- Left main beam of a four-rotor spraying drone, wet with spray; 1,000 a year. Datum: its middle, x rearward, z up.
- At x = ±310 a cross member, 55 high, meets the inner face and an arm's hinge fork the outer. Four M6 bolts at ±36, z ±12 from there clamp all three with 9 kN each. The fork's 6 mm pins stand at ±36, z 0; an 18 mm plug passes at the centre.
- Vertical M5 skid bolts: x ±289, ±331.
- Top, tank feet: M4 at x −199 and −185, M5 at 146.
- Outer face, arm clips, M4 at (x, z): (127.8, −1.6), (122.5, −14.5), and both with signs reversed.
- Inner face, battery guide, M5: (193.6, 12.9), (189.6, −8.7).
- Each rotor lifts 390 N, 676 from the middle along x.

The beam is a straight member with holes in all four faces, so it is sawn from box tube, drilled and reamed in a jig, and anodised against spray. The tube is 40 × 55 × 2.5 mm and 750 long; 55 matches the cross member, so the top faces lie level.

A rotor's 390 N × 0.676 m is 264 N m at the middle, which gives 38 MPa.

Bolts of 9 kN would squeeze a hollow section. The outer wall's bolt holes are therefore 11.2 mm and the inner ones 6.6 mm, so a spacer tube goes in from outside and stands on the inner wall. The skid bolts have the same arrangement, 8.2 mm above and 5.5 mm below.

A 2.5 mm wall holds only three turns of M5 thread. The holes for clips, guide and tank feet are 6 and 7 mm with a countersink, for rivet nuts. The plug's way is 21.5 mm outside and 30 mm inside, which leaves room for linings. Two 4 mm holes in the inner wall air the tube.

The part in CadQuery (millimetres):

```python
"""Side beam left."""

from math import cos, radians, sin
import cadquery as cq

FRAME_Z, PITCH = 460, 10.5  # the beams rise toward the rear
BEAM_L, BEAM_W, BEAM_H, BEAM_Y = 750, 40, 55, 180
BEAM_WALL, BEAM_R = 2.5, 3
CROSS_X = 310
CROSS_L = 2 * BEAM_Y - BEAM_W
PORT_X = 36
PORT_Z = 12
PORTS = [(i * PORT_X, k * PORT_Z) for i in (-1, 1) for k in (-1, 1)]
SLEEVE_D = 11
LEG_SLEEVE_D = 8  # outside of the skid bolts' spacer tubes
RIVET_NUTS = {4: 6, 5: 7}
NUT_HEAD = 1
LEAD_HOLE, FORK_PASS_D = 30, 21.5  # for the leads, in the beam's inner wall, and through its outer wall and the fork
FORK_DOWEL_D, FORK_DOWELS = 6, [(i * PORT_X, 0) for i in (-1, 1)]  # a round and a diamond pin set a fork on its beam
SPARE_HOLES, SPARE_D = [(-205, 7), (-205, -7)], 4  # in the beam's inner wall; they air it
SEAT_X = -192
SEAT_SCREWS = [(-7, 0), (7, 0)]
STUD_X = 146
LEG_BOLT = 21
ROOT = (299, 224, 52)
SWEEP = 57
ROLL, FOLD = 14, 120  # the rolled pin takes a front arm down and a rear arm up
PIN_Y = -16
CLIP_REACH = 150
CLIP_SCREWS = (69, 83)
PACK_AT = (188, 0, 285)
LEDGE_Z = 255
GUIDE_SCREWS = (32, 54)
X, Y, Z = cq.Vector(1, 0, 0), cq.Vector(0, 1, 0), cq.Vector(0, 0, 1)


def pos(x, y, z):
    return cq.Location(cq.Vector(x, y, z))


def turn(axis, angle):
    return cq.Location(cq.Vector(0, 0, 0), axis, angle)


def point(place, *at):
    return cq.Vector(*(place * pos(*at)).toTuple()[0])


def way(place, *along):
    return point(place, *along) - point(place, 0, 0, 0)


def facing(at, z_dir, x_dir):
    return cq.Location(cq.Plane(at, x_dir, z_dir))


def folded(hinge):
    return hinge * pos(0, PIN_Y, 0) * turn(Z, -FOLD) * pos(0, -PIN_Y, 0)


def clip_place(hinge, end, side):
    """On the folded tube: z along it, x out of the beam, y toward the clip's screws."""
    along = way(folded(hinge), 1, 0, 0)
    along = cq.Vector(along.x, 0, along.z).normalized()
    toward = cq.Vector(-along.z, 0, along.x)
    toward = toward * (1 if toward.z * end < 0 else -1)
    return facing(point(folded(hinge), CLIP_REACH, 0, 0), (Y * side).cross(toward), Y * side)


CORNERS = {"rear left": (1, -1), "front left": (-1, -1)}
FRAME = pos(0, 0, FRAME_Z) * turn(Y, -PITCH)
ARMS = [
    facing(
        (i * ROOT[0], j * ROOT[1], FRAME_Z + i * ROOT[2]),
        Z,
        (i * cos(radians(SWEEP)), j * sin(radians(SWEEP)), 0),
    )
    for i, j in CORNERS.values()
]
TUBES = [arm * turn(X, j * ROLL) for arm, (i, j) in zip(ARMS, CORNERS.values())]
HINGES = [tube * turn(X, 180 * (i == j)) for tube, (i, j) in zip(TUBES, CORNERS.values())]
CLIPS = [clip_place(hinge, *corner) for hinge, corner in zip(HINGES, CORNERS.values())]
GUIDE = facing((PACK_AT[0], -CROSS_L / 2, PACK_AT[2] + LEDGE_Z), Y, X)

# Hole centres in the beam's own frame
local = (FRAME * pos(0, -BEAM_Y, 0)).inverse
ends = (-CROSS_X, CROSS_X)
ports = [(end + x, z) for end in ends for x, z in PORTS]
dowels = [(end + x, z) for end in ends for x, z in FORK_DOWELS]
leg_bolts = [end + k * LEG_BOLT for end in ends for k in (-1, 1)]
clip_screws = [point(local * clip, 0, y, 0) for clip in CLIPS for y in CLIP_SCREWS]
guide_screws = [point(local * GUIDE, 0, y, 0) for y in GUIDE_SCREWS]
wall = BEAM_WALL + 2.5  # drilling depth through one wall

# Rectangular tube
inside = (
    cq.Workplane("XY")
    .box(BEAM_L, BEAM_W - 2 * BEAM_WALL, BEAM_H - 2 * BEAM_WALL)
    .edges("|X")
    .fillet(BEAM_R - BEAM_WALL)
)
beam = cq.Workplane("XY").box(BEAM_L, BEAM_W, BEAM_H).edges("|X").fillet(BEAM_R).cut(inside)

# Outer wall, -y: points are (x, z)
beam = (
    beam.copyWorkplane(cq.Workplane("XZ", origin=(0, -BEAM_W / 2, 0)))
    .pushPoints(ports)
    .hole(SLEEVE_D + 0.2, wall)
    .pushPoints([(end, 0) for end in ends])
    .hole(FORK_PASS_D, wall)
    .pushPoints(dowels)
    .hole(FORK_DOWEL_D, wall)
    .pushPoints([(p.x, p.z) for p in clip_screws])
    .cskHole(RIVET_NUTS[4], RIVET_NUTS[4] + 2 * NUT_HEAD, 90, wall)
)

# Inner wall, +y: points are (z, x)
beam = (
    beam.copyWorkplane(cq.Workplane("ZX", origin=(0, BEAM_W / 2, 0)))
    .pushPoints([(z, x) for x, z in ports])
    .hole(6.6, wall)
    .pushPoints([(0, end) for end in ends])
    .hole(LEAD_HOLE, wall)
    .pushPoints([(p.z, p.x) for p in guide_screws])
    .cskHole(RIVET_NUTS[5], RIVET_NUTS[5] + 2 * NUT_HEAD, 90, wall)
    .pushPoints([(z, x) for x, z in SPARE_HOLES])
    .hole(SPARE_D, wall)
)

# Top wall: points are (x, y)
beam = (
    beam.copyWorkplane(cq.Workplane("XY", origin=(0, 0, BEAM_H / 2)))
    .pushPoints([(x, 0) for x in leg_bolts])
    .hole(LEG_SLEEVE_D + 0.2, wall)
    .pushPoints([(SEAT_X + x, y) for x, y in SEAT_SCREWS])
    .cskHole(RIVET_NUTS[4], RIVET_NUTS[4] + 2 * NUT_HEAD, 90, wall)
    .pushPoints([(STUD_X, 0)])
    .cskHole(RIVET_NUTS[5], RIVET_NUTS[5] + 2 * NUT_HEAD, 90, wall)
)

# Bottom wall: points are (y, x)
beam = (
    beam.copyWorkplane(cq.Workplane("YX", origin=(0, 0, -BEAM_H / 2)))
    .pushPoints([(0, x) for x in leg_bolts])
    .hole(5.5, wall)
)

result = beam
```
